An encoder's circuit board has to stand at a fixed height over a turning glass disc. This part carries it and shields the disc's edge from dirt.

Heights are from the housing's rear face, angles about the axis:
- Housing: recess 22.8 mm wide and 1.8 mm deep; M2 threads at radius 13.5, at 75°, 212° and 320°; a tool slot 4 mm wide and 0.8 mm deep at 135°, to be shut once the part is on.
- Disc: 20 mm, from 3.5 to 4.5 mm high.
- Board: 32.4 mm across and 1 mm thick, underside at 7 mm. It has 2.2 mm holes over the threads, and two 1.6 mm locating holes at radius 13.2, 110° and 290°. Its sensors hang down 1 mm.
- An earth screw's washer, 4.4 mm wide, at radius 14.8, 20°.
- Up to 100 °C. The mould has no slides. 30,000 a year.

The sensors read the disc, so the board's height and place must hold when hot. PPS with 40% glass stays stiff and stable at 100 °C. It is injection moulded, parted at the face that stands on the housing, with 0.6° of draft on walls and holes.

A round wall, 21 mm inside, clears the disc by 0.5 mm. It is 5 mm high, so it covers the disc's edge but stays under the sensors. At 24.4 mm outside it also clears the earth washer.

Three 4.6 mm posts reach up 7 mm to the board. Long M2 screws run through board and posts into the housing and clamp both at once. Screws alone would leave the board play, so two 1.5 mm pegs place it.

Below, a lip of 22.7 mm centres the part in the recess. A tab 3.9 mm wide drops into the tool slot, which sets the angle and closes the slot. The tab is 0.6 mm deep, which leaves a slit of 0.2 mm under it. If it were 0.8 mm deep, just like the slot, and the slot were cut 0.1 mm shallow, the part would stand on its tab and the board would tilt. The lip is 0.8 mm deep: it stands behind the slit and shuts the slot's inner end, but for its play of 0.05 mm a side.

CAD program (CadQuery, mm):

```python
"""Board support. A shroud round the disc, with posts and pegs for the board. Its lip centres it in the housing's recess, and its tab sets its angle and shuts the tool slot.

z = 0 is the housing's rear face. Sizes named *_AT are measured from the housing's mounting face, 65 mm further forward."""

from math import cos, radians, sin
import cadquery as cq

COVER_AT = 63
LEAD_IN = 0.3
KEYWAY_ANGLE = 135
BOARD_T = 1
DRIVER_SLOT_W = 4  # the housing's tool slot
PLATFORM_H = 2
RECESS_D = 22.8
ENCODER_BOARD_AT = 72
BOARD_HOLE_D = 2.2
POST_R = 13.5
POST_ANGLES = (75, 212, 320)
POST_D = 4.6
SUPPORT_ID, SUPPORT_OD, SUPPORT_H, SUPPORT_LIP, SUPPORT_PLAY = 21, 24.4, 5, 0.8, 0.1
SUPPORT_TAB = 0.6  # the tool slot is 0.8 deep, so the part never stands on its tab
PEG_R, PEG_ANGLE, PEG_D, PEG_POST_D = 13.2, 110, 1.5, 3  # two pegs place the board
MOULD_DRAFT = 0.6
PLATFORM_AT = COVER_AT + PLATFORM_H


def polar(r, angle):
    return r * cos(radians(angle)), r * sin(radians(angle))


def opposite(xy):
    """A point and its twin across the axis."""
    return [(xy[0], xy[1]), (-xy[0], -xy[1])]


POST_XYS = [polar(POST_R, a) for a in POST_ANGLES]
PEG_XYS = opposite(polar(PEG_R, PEG_ANGLE))

shroud = cq.Workplane("XY").circle(SUPPORT_OD / 2).extrude(SUPPORT_H, taper=MOULD_DRAFT)
posts = (
    cq.Workplane("XY")
    .pushPoints(POST_XYS)
    .circle(POST_D / 2)
    .extrude(ENCODER_BOARD_AT - PLATFORM_AT, taper=MOULD_DRAFT)
)
peg_posts = (
    cq.Workplane("XY")
    .pushPoints(PEG_XYS)
    .circle(PEG_POST_D / 2)
    .extrude(ENCODER_BOARD_AT - PLATFORM_AT, taper=MOULD_DRAFT)
)
pegs = (
    cq.Workplane("XY", origin=(0, 0, ENCODER_BOARD_AT - PLATFORM_AT))
    .pushPoints(PEG_XYS)
    .circle(PEG_D / 2)
    .extrude(BOARD_T + LEAD_IN)
    .faces(">Z")
    .edges()
    .chamfer(LEAD_IN)
)
lip = cq.Workplane("XY").circle((RECESS_D - SUPPORT_PLAY) / 2).extrude(-SUPPORT_LIP)
tab = (
    cq.Workplane("XY", origin=(0, 0, -SUPPORT_TAB))
    .box(SUPPORT_OD / 2 - LEAD_IN, DRIVER_SLOT_W - SUPPORT_PLAY, SUPPORT_TAB, centered=(False, True, False))
    .rotate((0, 0, 0), (0, 0, 1), KEYWAY_ANGLE)
)
bore = (
    cq.Workplane("XY", origin=(0, 0, -SUPPORT_LIP))
    .circle(SUPPORT_ID / 2)
    .extrude(SUPPORT_H + SUPPORT_LIP, taper=-MOULD_DRAFT)
)
post_holes = (
    cq.Workplane("XY")
    .pushPoints(POST_XYS)
    .circle(BOARD_HOLE_D / 2)
    .extrude(ENCODER_BOARD_AT - PLATFORM_AT, taper=-MOULD_DRAFT)
)

result = (
    shroud.union(posts)
    .union(peg_posts)
    .union(pegs)
    .union(lip)
    .union(tab)
    .cut(bore)
    .cut(post_holes)
)
```
